Protects the encoder on the back of a servo motor and lets its lead out, IP65, at 100 °C. Datum: the motor's rear face; places are from the shaft axis, seen from behind.

- Rear face: 60 mm square with 9.5 mm corner channels. M3 threads at (16.5, 26), screw heads 5.5 across and 3 high at (-16.5, 26), each with its quarter-turns.
- Gasket: 1 mm sheet, squeezed by a fifth.
- Encoder and wires: 50.4 across, 16 deep, feet out to (±27, 0).
- Lead: 6.2 mm, leaves up and forward at 60° to the shaft, through a point 7 mm behind the datum and 37.5 mm above the axis. A plate square to it closes the exit there, over a rubber bush with a 1 mm sheet squeezed by a fifth, with 2.2 mm tapping screws 9 mm each side, reaching 7 mm in.
- Lead's flange: 13.2 wide x 9.4 x 0.5 mm, top 0.1 mm under the plate's seat; 80 N.

50,000 a year; one mould slide at most.

Two directions compete here: the box opens toward the motor, the lead's exit opens upward. I mould it in PBT-GF30 with 2 mm walls and 1° of draft. The core forms the inside, and a single slide from above forms the exit in a raised hood.

The hood's front slopes at 30°, so the plate sits square to the lead. Two ledges under it carry the lead's flange, 1.5 mm each side, and take a push; the plate takes the pull. The plate's screw holes, 1.8 mm, slant across the slide's travel, so they are drilled in a jig. Pockets core out the thick parts of the hood. The pocket beside the screw head's notch at (-16.5, 26) starts 5.6 mm behind the rim, which leaves a 2 mm wall behind the notch. If it started at 1.7 mm like the other, the notch would break about 1 mm into it: water would get into the pocket, only the top of the rib beside it would keep the water from the lead's way, and the slide's steel would meet the core's. The price is a lump 5.6 mm thick at the front of that rib, which is 4.4 mm thick elsewhere; the bush's sheet seals over it, so the first mouldings are checked there for sink marks.

The cover is 20.2 mm long, which leaves 3 mm over the wires. Collars 0.8 mm high round the four screws stand on the metal and set the gasket's squeeze. Notches 6.4 mm wide, open to the side, clear the motor's screw heads by 1.4 mm in height and keep them outside the seal.

CAD program (CadQuery, mm):

```python
"""Encoder cover, seen from behind. z runs rearward from its rim, which lies 0.8 mm behind the motor's rear face."""

import math
import cadquery as cq

FRAME = 60
CHANNEL, CHANNEL_R, LOBE_R = 9.5, 5, 2  # corner channels, for the mounting screws and their key
LOBE_SCREW = (16.5, 26)  # a screw in each lobe: the body's in four of them, the cover's in the others
M3_CLEAR = 3.4
MOULD_DRAFT = 1
SHUT_OFF = 4
ROOT_R = 0.6
COVER_L, WALL, COVER_EDGE_R = 20.2, 2, 1
GASKET_T, SQUEEZE = 1, 0.2  # under the cover
COVER_STOP_D = 5.4
COVER_BOSS_R, COVER_CORE_D = 4.6, 4
HEAD_ROOM_W, HEAD_ROOM_L = 6.4, 3.6  # notches over the rear body screws
HOOD_W, HOOD_FRONT, HOOD_BACK = 33, 33.9, 38.5  # raised lead exit: its width, and its heights over the axis
SLOPE, SLOPE_L, SEAT_L = 30, 16, 14.4  # the hood's sloping front, and the part of it that the lead leaves in the middle of
SEAT_MORE = 1  # the lead's way and the bush reach further up the slope, for the ferrule
HOOD_RIB_W, HOOD_HOLE, HOOD_HOLE_L, HOOD_POCKET_TOP = 4.4, 1.8, 7.6, 37.4
PLATE_SCREW_X = 9
BUSH_SHEET = 1
FERRULE_T = 0.5
LEDGE_RIB = (1.8, 2)  # two of them carry its flange
STOP_H = GASKET_T * (1 - SQUEEZE)
FERRULE_Z = -BUSH_SHEET * SQUEEZE / 2  # over the hood's slope


def polar(radius, degrees):
    return radius * math.cos(math.radians(degrees)), radius * math.sin(math.radians(degrees))


def turned(point, degrees):
    c, s = polar(1, degrees)
    return point[0] * c - point[1] * s, point[0] * s + point[1] * c


def pinwheel(point):
    return [turned(point, 90 * k) for k in range(4)]


# Named as seen from the shaft's end. From behind, as here, the two patterns change places:
# the cover's own screws are at BODY_SCREWS, and the heads of the motor's screws at COVER_SCREWS.
BODY_SCREWS = pinwheel(LOBE_SCREW)
COVER_SCREWS = pinwheel((-LOBE_SCREW[0], LOBE_SCREW[1]))
PLATE_SCREWS = [(PLATE_SCREW_X, 0), (-PLATE_SCREW_X, 0)]
SLOPE_RUN, SLOPE_RISE = polar(SLOPE_L, SLOPE)
RIDGE = cq.Vector(0, HOOD_FRONT + SLOPE_RISE, SLOPE_RUN)  # this and the hood's two planes lie in the cover
SLOPE_PLANE = cq.Plane(
    cq.Vector(0, HOOD_FRONT, 0) + cq.Vector(0, *polar(SEAT_L / 2, 90 - SLOPE)), (-1, 0, 0), (0, *polar(1, -SLOPE))
)
ROOF_PLANE = cq.Plane(RIDGE, (1, 0, 0), (0, COVER_L - SLOPE_RUN, RIDGE.y - HOOD_BACK))


def above(plane, offset=0):
    """A block on the plane, to trim with."""
    return cq.Workplane(plane).workplane(offset=offset).rect(100, 100).extrude(50)


def drafted(outline, length, angle, end_r=0, plane=cq.Plane.named("XY")):
    """A prism that narrows by a mould's draft. The outline is a function of its inset. The far end may be rounded."""
    end = outline(length * math.tan(math.radians(angle))).moved(cq.Location((0, 0, length)))
    prism = cq.Workplane(plane).placeSketch(outline(0), end).loft(ruled=True)
    if end_r:
        prism = prism.faces(cq.selectors.DirectionMinMaxSelector(plane.zDir)).edges().fillet(end_r)
    return prism


def rounded(width, height, radius):
    """The outline of a rounded rectangle."""
    return lambda inset: (
        cq.Sketch().rect(width - 2 * inset, height - 2 * inset).vertices().fillet(radius - inset)
    )


def cones(points, z, bottom_r, top_r, height):
    cone = cq.Solid.makeCone(bottom_r, top_r, height)
    return cq.Workplane(origin=(0, 0, z)).pushPoints(points).eachpoint(lambda loc: cone.moved(loc), True)


def body_outline(inset):
    """The square with a channel in each corner."""
    inner = FRAME / 2 - CHANNEL + 1
    return (
        cq.Sketch()
        .rect(FRAME - 2 * inset, FRAME - 2 * inset)
        .rarray(FRAME, FRAME, 2, 2)
        .rect(2 * (CHANNEL + inset), 2 * (CHANNEL + inset), mode="s")
        .reset()
        .vertices(">X or <X or >Y or <Y")
        .fillet(LOBE_R - inset)
        .reset()
        .vertices(cq.selectors.BoxSelector((-inner, -inner, -1), (inner, inner, 1)))
        .fillet(CHANNEL_R + inset)
        .reset()
    )


def cover_room(inset):
    """The inside, at the rim: an even wall, and a boss in each lobe."""
    across = FRAME - 2 * WALL - 2 * inset
    between = 2 * LOBE_SCREW[0] - 2 * inset
    return (
        cq.Sketch()
        .rect(across, between)
        .rect(between, across)
        .circle(math.hypot(*[FRAME / 2 - CHANNEL + CHANNEL_R] * 2) - CHANNEL_R - WALL - inset)
        .rect(across, across, mode="i")
        .push(BODY_SCREWS + COVER_SCREWS)
        .circle(COVER_BOSS_R + inset, mode="s")
        .reset()
        .clean()
        .vertices()
        .fillet(1.2 - inset)
        .reset()
    )


def head_rooms():
    """Notches over the four rear body screws, each open to the side and to its channel."""
    middle = (-LOBE_SCREW[0] - HEAD_ROOM_W / 2, LOBE_SCREW[1] + HEAD_ROOM_W, 0)
    notch = drafted(
        rounded(2 * HEAD_ROOM_W, 3 * HEAD_ROOM_W, HEAD_ROOM_W / 2 - 0.1),
        HEAD_ROOM_L,
        SHUT_OFF,
        end_r=0.4,
        plane=cq.Plane(middle, (1, 0, 0), (0, 0, 1)),
    )
    return [notch.rotate((0, 0, 0), (0, 0, 1), 90 * k) for k in range(4)]


def hood_cores():
    """What the slide forms under the lead plate: the lead's way with the ferrule's two ledges, and a pocket each side of it."""
    middle_z = SLOPE_PLANE.origin.z + polar(SEAT_MORE / 2, SLOPE)[0]
    height = polar(SEAT_L + SEAT_MORE - 2 * WALL, SLOPE)[0]
    bottom, top = middle_z - height / 2, middle_z + height / 2
    depth = RIDGE.y - FRAME / 2

    def core(x, width, low, length, end_r=0):
        plane = cq.Plane((x, RIDGE.y, (low + top) / 2), (1, 0, 0), (0, -1, 0))
        return drafted(rounded(width, top - low, 0.8), length, MOULD_DRAFT / 2, end_r, plane)

    inner_x, outer_x = PLATE_SCREW_X + HOOD_RIB_W / 2, HOOD_W / 2 - WALL
    side_x, side_w = (inner_x + outer_x) / 2, outer_x - inner_x
    # the left pocket starts a wall behind the screw head's notch
    left = core(-side_x, side_w, HEAD_ROOM_L + WALL, depth, end_r=0.5)
    right = core(side_x, side_w, bottom, depth, end_r=0.5)

    way_w = 2 * PLATE_SCREW_X - HOOD_RIB_W
    ledges = (
        cq.Workplane(cq.Plane((0, FRAME / 2 - WALL - 2, middle_z), (1, 0, 0), (0, 1, 0)))
        .rarray(way_w, 1, 2, 1)
        .rect(2 * LEDGE_RIB[0], LEDGE_RIB[1])
        .extrude(depth + WALL + 2, taper=MOULD_DRAFT / 2)
        .cut(above(SLOPE_PLANE, FERRULE_Z - FERRULE_T))
    )
    lead_way = core(0, way_w, bottom, depth + WALL + 1).cut(ledges)
    return [left, right, lead_way]


def cover_moulding():
    cover = (  # the hood
        cq.Workplane(origin=(0, RIDGE.y, 0))
        .rect(HOOD_W, 2 * (RIDGE.y - FRAME / 2 + WALL))
        .extrude(COVER_L, taper=MOULD_DRAFT)
        .cut(above(SLOPE_PLANE))
        .cut(above(ROOF_PLANE))
    )
    cover = cover.union(drafted(body_outline, COVER_L, MOULD_DRAFT))
    cover = cover.faces(">Z").edges().fillet(COVER_EDGE_R)
    cover = cover.cut(drafted(cover_room, COVER_L - WALL, MOULD_DRAFT, end_r=ROOT_R))
    for notch in head_rooms():
        cover = cover.cut(notch)
    # the lobes behind the notches are cored out
    cover = cover.cut(cones(COVER_SCREWS, 0, COVER_CORE_D / 2 + 0.2, COVER_CORE_D / 2, COVER_L - WALL))
    cover = cover.union(cones(BODY_SCREWS, -STOP_H, COVER_STOP_D / 2 - 0.03, COVER_STOP_D / 2, STOP_H))
    cover = cover.cut(cones(BODY_SCREWS, -STOP_H, M3_CLEAR / 2 + 0.2, M3_CLEAR / 2, STOP_H + COVER_L))
    for core in hood_cores():
        cover = cover.cut(core)
    pocket = drafted(  # the hood's back is cored out
        rounded(HOOD_W - 2 * WALL - 0.8, HOOD_POCKET_TOP - FRAME / 2, 1),
        COVER_L - polar(SEAT_L + SEAT_MORE - WALL, SLOPE)[0] - WALL + 0.4,
        MOULD_DRAFT / 2,
        end_r=ROOT_R,
        plane=cq.Plane((0, (FRAME / 2 + HOOD_POCKET_TOP) / 2, COVER_L), (1, 0, 0), (0, 0, -1)),
    )
    return cover.cut(pocket)


result = (
    cover_moulding()
    .copyWorkplane(cq.Workplane(SLOPE_PLANE))  # for the lead plate's tapping screws
    .pushPoints(PLATE_SCREWS)
    .hole(HOOD_HOLE, HOOD_HOLE_L)
)
```
